On the forearm shell of a wrist-driven hand, a tendon block slides into a dovetail groove from behind. Its tendons pull it forward, but with slack cords it could slide out. Your piece closes the groove behind it.

Datum: wrist axis, x to the elbow, z up from the arm, groove centred on y = 0. The groove's floor is at z = 15 mm. It is 21.2 mm wide up to z = 15.8, narrows to 18 mm at z = 17.6, and opens through the deck at z = 18. The block ends at x = 56.5, the shell at x = 77.5. Each flank has a notch from x = 56.75 to 60.7, z = 15 to 16.8, out to y = ±11.3.

Five set screws stand behind the block at z = 22.2, with 5.5 mm heads; a driver must reach them. Students fit and remove your piece with their fingers, with no more than 12 N. Ten a year.

The clip only has to stop a loose block, so finger force decides its shape. It is PLA, printed solid and flat, with the layers running along two springy prongs.

Each prong follows the groove's flank with 0.2 mm of play and is 20.4 mm long. At its end a barb reaches 0.5 mm into the notch, so that is all the prong has to give. The barb leads in at 20° and out at 35°, which makes the clip easier to push in than to pull out. I estimate 5.5 N and 9 N, still to be tested.

A crossbar 24.5 mm wide lies 0.2 mm behind the shell's rear edge, and the prongs' ends lie as far behind the block. For pulling it out there is a fin in the middle, 5 mm wide. Its top is at z = 19.3, just under the middle screw's head at 19.45, so the driver passes over it.

The model, in FreeCAD:

```python
"""Retention clip, in the brief's datum."""

import math

import FreeCAD as App
import Part
from FreeCAD import Vector

FIT = 0.2  # play a side in the groove, and the gap to the block and to the shell's rear edge
LEAD_IN = 0.3
CUFF_REAR = 77.5
DECK_TOP = 18
DOVETAIL_FROM, DOVETAIL_HALF, DOVETAIL_DEEP, DOVETAIL_UNDER = 28.3, 9, 3, 1.6
BLOCK = (28, 32.4, 8)  # the tendon block's length, width and height
BLOCK_FROM = DOVETAIL_FROM + FIT
CLIP_FROM, CLIP_BAR, CLIP_W, PRONG_W = BLOCK_FROM + BLOCK[0] + FIT, 2.6, 24.5, 1.1
CLIP_BARB, CLIP_BARB_H, CLIP_LAND, CLIP_RAMP_IN, CLIP_RAMP_OUT = 0.5, 1.2, 0.5, 20, 35
CLIP_CREST = CLIP_FROM + (CLIP_BARB + FIT + LEAD_IN) / math.tan(math.radians(CLIP_RAMP_IN))
FIN_FROM, FIN_W, FIN_TOP = 62, 5, 19.3  # the clip's grip, under the middle screw's head and its driver


def dovetail(x, less=0.0, wider=0.0):
    """The dovetail's section at x, smaller by less all round, and with each flank moved out by wider."""
    floor = DECK_TOP - DOVETAIL_DEEP + less
    neck = DOVETAIL_HALF - less + wider
    wide = neck + DOVETAIL_UNDER
    side = [(wide, floor), (wide, DECK_TOP - DOVETAIL_DEEP + 0.8 - less / 2), (neck, DECK_TOP - 0.4 - less / 2), (neck, DECK_TOP + FIT)]
    points = [Vector(x, y, z) for y, z in side + [(-y, z) for y, z in side[::-1]]]
    return Part.makePolygon(points + points[:1])


def slot(start, end, y, width, z, height):
    """A round-ended bar along x, from start to end overall, standing on z."""
    r = width / 2
    a, b = start + r, end - r
    wire = Part.Wire([
        Part.LineSegment(Vector(a, y - r, z), Vector(b, y - r, z)).toShape(),
        Part.Arc(Vector(b, y - r, z), Vector(end, y, z), Vector(b, y + r, z)).toShape(),
        Part.LineSegment(Vector(b, y + r, z), Vector(a, y + r, z)).toShape(),
        Part.Arc(Vector(a, y + r, z), Vector(start, y, z), Vector(a, y - r, z)).toShape(),
    ])
    return Part.Face(wire).extrude(Vector(0, 0, height))


floor, bar = DECK_TOP - DOVETAIL_DEEP + FIT, CUFF_REAR + FIT
inside, proud = DOVETAIL_HALF - FIT - PRONG_W, CLIP_BARB + FIT

ramps = ((CLIP_FROM, -LEAD_IN), (CLIP_CREST, proud), (CLIP_CREST + CLIP_LAND, proud), (CLIP_CREST + CLIP_LAND + (proud + LEAD_IN) / math.tan(math.radians(CLIP_RAMP_OUT)), -LEAD_IN))
barbs = Part.makeLoft([dovetail(x, FIT, wider) for x, wider in ramps], True, True)  # the barbs
barbs = barbs.cut(Part.makeBox(40, 40, 10, Vector(CLIP_FROM - 10, -20, floor + CLIP_BARB_H)))
tongue = Part.makeLoft([dovetail(x, FIT, wider) for x, wider in ((CLIP_FROM, -LEAD_IN), (CLIP_FROM + LEAD_IN, 0), (bar, 0))], True, True)
clip = tongue.fuse(barbs).removeSplitter()

# two slits leave a springy prong on each side
slit = bar - CLIP_FROM - 0.6
for side in (-1, 1):
    clip = clip.cut(slot(CLIP_FROM - slit, CLIP_FROM + slit, side * (inside + FIN_W / 2) / 2, inside - FIN_W / 2, floor, 2 * DOVETAIL_DEEP))

crossbar = Part.makeBox(CLIP_BAR, CLIP_W, DOVETAIL_DEEP, Vector(bar, -CLIP_W / 2, floor))
crossbar = crossbar.makeFillet(0.8, [e for e in crossbar.Edges if e.BoundBox.ZLength > DOVETAIL_DEEP / 2])
clip = clip.fuse(crossbar).removeSplitter()

length, width = 2 * (FIN_FROM + FIN_W - CLIP_FROM), 2 * inside - 1
clip = clip.cut(Part.makeBox(length, width, 2 * DOVETAIL_DEEP, Vector(FIN_FROM + FIN_W / 2 - length, -width / 2, floor)))

fin = slot(FIN_FROM, bar + 1, 0, FIN_W, floor, FIN_TOP - floor)
fin = fin.makeFillet(2, [e for e in fin.Edges if e.CenterOfMass.z > FIN_TOP - 0.01])

result = clip.fuse(fin).removeSplitter()
Part.show(result)
```
